Closing the underside of a mains-powered mini centrifuge, this part also carries its supply. Datum: bench under the spin axis; x right, y back, z up, in mm.

- Opening in the housing at z 3: 149 deep and 134 wide, with walls that lean inward by 11.5 degrees.
- Housing bosses for 2.9 screws from below: at (±22, -58), with the circuit board's underside at z 31.9, and at (±42, 30), ending at z 41.
- Transformer, 240 g: core 43 x 21, screws at (±27, 36.5). Fuse holder: base 24 x 9, screw at (44, 14).
- Cord relief: neck 9 square, centred at z 12 in a notch in the rear wall, open below; it must be held up.
- Motor overhead, down to z 14.7; leaks from there must drain.
- Live leads run on the right, behind y -22; the low-voltage board lies in front of y -31. They must stay apart.
- About 10 W of heat. Four stick-on feet, 12 across and 3.5 high.
- 20,000 a year.

Mains parts sit directly on this plate, so it is flame-rated ABS. One injection moulding with a straight pull gives floor, posts and walls together. The floor is 2.2 mm thick, stiffened by ribs 1.2 mm thick and 3 mm high, and fits the housing with 0.3 mm of play.

Four hollow towers rise to the housing's bosses, so that 13 mm screws are long enough. The front two end at z 31.9 and clamp the board as they close the case. Low bosses lift transformer and fuse holder to z 12.2, with saddles under the core and a fence that keeps the fuse holder from turning.

A partition at y -22 rises to z 53 on the right side, to part the live leads from the board. These leads have 80 mm of slack, so that the plate can be laid beside the housing. A partition to z 30 would end 1.9 mm below the board's underside, and they could fold over it onto the board. One cut off level at z 49, to clear the housing's ledge at z 49.8, would leave 4.8 mm under the deck, and a lead is only 2 mm thick. So the top follows the housing's ceiling, less than 1 mm below it: z 53 under the deck, 49 under the ledge, and 50.6 under the head of a motor cover screw. With its draft the partition is 2.2 mm thick at the foot, as thick as the floor, which may leave a sink mark on the underside, out of sight. At the rear, a tongue fills the cord's notch and holds the relief up. Slots 1.6 mm wide under motor and transformer let air in and leaks out. Shallow recesses place the feet.

The part in build123d (millimetres):

```python
"""Bottom plate."""

import math
from functools import cache
from build123d import *

WALL = 2.2
DRAFT, RIB_DRAFT = 1, 0.6
LEDGE_Z = 52
FLARE = 11.5  # lean of the walls
FRONT_Y, FRONT_R = -75.3, 210
REAR_Y, REAR_R = 51, 180
SIDE_X, SIDE_Y, SIDE_R = 59.5, 42, 275
FRONT_CORNER, REAR_CORNER = 16, 19
TAIL_X, TAIL_Y, TAIL_CORNER, TAIL_ROOT = 32, 58.5, 2.5, 19  # root: degrees round the rear corner
PLATE_Z, PLATE_PLAY = 3, 0.3
PLATE_TOP = PLATE_Z + WALL
PILOT_D = 2.4
CLEAR_D = 3.2
SCREW_BOSS_D = 6
FRONT_SCREWS, REAR_SCREWS = [(-22, -58), (22, -58)], [(-42, 30), (42, 30)]
TOWER_D, TOWER_WALL, REAR_TOWER_Z = 9.6, 1.6, 41
FEET, FOOT_D, FOOT_H = [(-31, -71), (31, -71), (-54, 40), (54, 40)], 12, 3.5
RIB_T, RIB_H, MID_RIB_Y, PARTITION_Z = 1.2, 3, -22, 53
BOARD_Z = 31.9
TRAFO_Y = 36.5
TRAFO_Z = 12.2
TRAFO_CORE = (43, 21, 35)
TRAFO_EAR_X = 27
TRAFO_SCREWS = [(-TRAFO_EAR_X, TRAFO_Y), (TRAFO_EAR_X, TRAFO_Y)]
FUSE_AT = (44, 14)
FUSE_BASE = (9, 24, 1.6)
CORD_Z = 12
RELIEF_NECK = 9
RELIEF_W = 14
UP, DOWN = (Align.CENTER, Align.CENTER, Align.MIN), (Align.CENTER, Align.CENTER, Align.MAX)


def tan(angle):
    return math.tan(math.radians(angle))


def flare(z):
    """How far the housing's wall stands outside the ledge's outline at height z."""
    return (LEDGE_Z - z) * tan(FLARE)


FUSE_PLACE = Pos(*FUSE_AT, TRAFO_Z) * Rot(0, 0, -90)


@cache
def outline(grow=0, tail=False):
    """The ledge's outline, grown all round; with the tail that carries hinge and cord, or without."""
    with BuildSketch() as plan:
        with Locations((0, FRONT_Y + FRONT_R)):
            Circle(FRONT_R + grow)
        with Locations((0, REAR_Y - REAR_R)):
            Circle(REAR_R + grow, mode=Mode.INTERSECT)
        for hand in (1, -1):
            with Locations(Pos(hand * (SIDE_X - SIDE_R), SIDE_Y) * Rot(Z=90)):
                Circle(SIDE_R + grow, mode=Mode.INTERSECT)
        fillet(plan.vertices().group_by(Axis.Y)[0], FRONT_CORNER + grow)
        fillet(plan.vertices().group_by(Axis.Y)[-1], REAR_CORNER + grow)
        if tail:  # its sides are hollow arcs that run out of the rear corners
            corner = plan.edges().filter_by(lambda e: e.center().Y > SIDE_Y - 10).sort_by(Axis.X)[-1].arc_center
            out = Vector(0, 1).rotate(Axis.Z, -TAIL_ROOT)
            root, end = corner + out * (REAR_CORNER + grow), (TAIL_X + 0.8 * grow, TAIL_Y + grow)
            with BuildLine():
                TangentArc(root, end, tangent=out.rotate(Axis.Z, 90))
                Line(end, (0, end[1]))
                Polyline(root, corner, (0, corner.Y))
                mirror(about=Plane.YZ)
            make_face()
            fillet(plan.vertices().group_by(Axis.Y)[-1], TAIL_CORNER + 0.2 * grow)
    return plan.sketch.face()


def flared(z0, z1, inset=0, tail=True):
    """The housing's body between two heights, taken in by inset."""
    return loft([Pos(Z=z) * outline(flare(z) - inset, tail) for z in (z0, z1)], ruled=True, mode=Mode.PRIVATE)


def cord_notch(play=0):
    """The notch in the tail's wall that the relief slides into from below."""
    top, half = CORD_Z + RELIEF_NECK / 2, RELIEF_NECK / 2 - play
    with BuildPart() as notch:
        with BuildSketch(Plane.XZ.offset(-TAIL_Y)):
            Polygon((-half - top * tan(DRAFT), 0), (half + top * tan(DRAFT), 0), (half, top), (-half, top), align=None)
        extrude(amount=-15)
    return notch.part


def tower(at, top, inset=0):
    """A hollow post of the bottom plate, which takes a case screw up to its boss; with inset, the bore in it."""
    radius, high = TOWER_D / 2 - inset, top - inset * WALL / TOWER_WALL - PLATE_Z
    return Pos(*at, PLATE_Z) * Cone(radius + high * tan(DRAFT), radius, high, align=UP, mode=Mode.PRIVATE)


TOWERS = [(at, BOARD_Z) for at in FRONT_SCREWS] + [(at, REAR_TOWER_Z) for at in REAR_SCREWS]


@cache
def make_bottom_plate():
    edge = WALL / math.cos(math.radians(FLARE)) + PLATE_PLAY
    with BuildPart() as plate:
        add(flared(PLATE_Z, PLATE_TOP + RIB_H, edge))
        with BuildPart(mode=Mode.SUBTRACT):  # the tray inside the rim, less the ribs
            loft([Pos(Z=z) * outline(flare(PLATE_TOP + RIB_H) - edge - RIB_T - step, True) for z, step in ((PLATE_TOP, 0.1), (PLATE_TOP + RIB_H, 0))], ruled=True)
            with BuildSketch(Plane.XY.offset(PLATE_TOP)):
                with Locations((0, FRONT_SCREWS[0][1]), (0, MID_RIB_Y), (0, REAR_SCREWS[0][1])):
                    Rectangle(160, RIB_T + 0.1)
                with Locations(*[(x, 0) for x, _ in FRONT_SCREWS]):
                    Rectangle(RIB_T + 0.1, 200)
            extrude(amount=RIB_H, taper=DRAFT, mode=Mode.SUBTRACT)
        with BuildPart():  # a partition between the mains leads and the board
            with BuildSketch(Plane.XY.offset(PARTITION_Z)):
                with Locations((0, MID_RIB_Y)):
                    Rectangle(SIDE_X + 10, RIB_T, align=(Align.MIN, Align.CENTER))
            extrude(amount=PLATE_TOP - PARTITION_Z, taper=-RIB_DRAFT)
            add(flared(PLATE_Z, PARTITION_Z, edge + RIB_T / 2), mode=Mode.INTERSECT)
            with BuildSketch(Plane.XZ):  # its top follows the housing's ceiling, lower under the ledge and under a cover screw's head
                Polygon((-1, 0), (SIDE_X + 10, 0), (SIDE_X + 10, PARTITION_Z - 4), (48, PARTITION_Z - 4), (44, PARTITION_Z),
                        (3.6, PARTITION_Z), (3.6, PARTITION_Z - 2.4), (-1, PARTITION_Z - 2.4), align=None)
            extrude(amount=40, mode=Mode.INTERSECT)
        with Locations((0, TAIL_Y + 5, PLATE_TOP)):  # room for the relief's inner flange
            Box(RELIEF_W + 2, 12, 6, align=UP, mode=Mode.SUBTRACT)
        # the tongue that shuts the cord's notch and holds the relief up
        seat = CORD_Z - RELIEF_NECK / 2
        with BuildPart():
            with BuildSketch(Plane.YZ):
                rear = [(TAIL_Y + flare(z), z) for z in (PLATE_Z, seat)]
                Polygon((rear[0][0] - 2 * edge, PLATE_Z), *rear, (rear[1][0] - 1.7, seat), (rear[0][0] - 2.7, PLATE_TOP), (rear[0][0] - 2 * edge, PLATE_TOP), align=None)
            extrude(amount=RELIEF_NECK, both=True)
            add(cord_notch(PLATE_PLAY), mode=Mode.INTERSECT)
        add([tower(at, top) for at, top in TOWERS])
        add([tower(at, top, TOWER_WALL) for at, top in TOWERS], mode=Mode.SUBTRACT)
        with Locations(*[at for at, _ in TOWERS]):
            Hole(CLEAR_D / 2)
        with Locations(*[(*at, PLATE_TOP) for at in (*TRAFO_SCREWS, FUSE_AT)]):
            Cone(SCREW_BOSS_D / 2 + 0.1, SCREW_BOSS_D / 2, TRAFO_Z - PLATE_TOP, align=UP)
        with BuildSketch(Plane.XY.offset(TRAFO_Z)):  # saddles under the transformer's core
            with Locations(*[(hand * (TRAFO_CORE[0] / 2 - 2.5), TRAFO_Y) for hand in (1, -1)]):
                Rectangle(RIB_T, TRAFO_CORE[1])
        extrude(amount=PLATE_TOP - TRAFO_Z, taper=-RIB_DRAFT)
        with BuildSketch(FUSE_PLACE * Pos((FUSE_BASE[0] + RIB_T) / 2 + 0.2, 0, FUSE_BASE[2])):  # a fence that keeps the fuse holder from turning
            Rectangle(RIB_T, FUSE_BASE[1])
        extrude(amount=PLATE_TOP - TRAFO_Z - FUSE_BASE[2], taper=-RIB_DRAFT)
        with Locations(*[(*at, TRAFO_Z) for at in (*TRAFO_SCREWS, FUSE_AT)]):
            Hole(PILOT_D / 2, TRAFO_Z - PLATE_TOP + 0.8)
        with Locations(*[(*at, FOOT_H) for at in FEET]):
            Cylinder(FOOT_D / 2 + 0.2, 1, align=DOWN, mode=Mode.SUBTRACT)
        with BuildSketch(Plane.XY.offset(PLATE_Z)):  # cooling slots under motor and transformer
            with Locations((0, -8), (0, 14), (0, 42)):
                with GridLocations(5, 0, 7, 1):
                    SlotOverall(16, 1.6, rotation=90)
        extrude(amount=WALL, mode=Mode.SUBTRACT)
    return plate.part


result = make_bottom_plate()
```
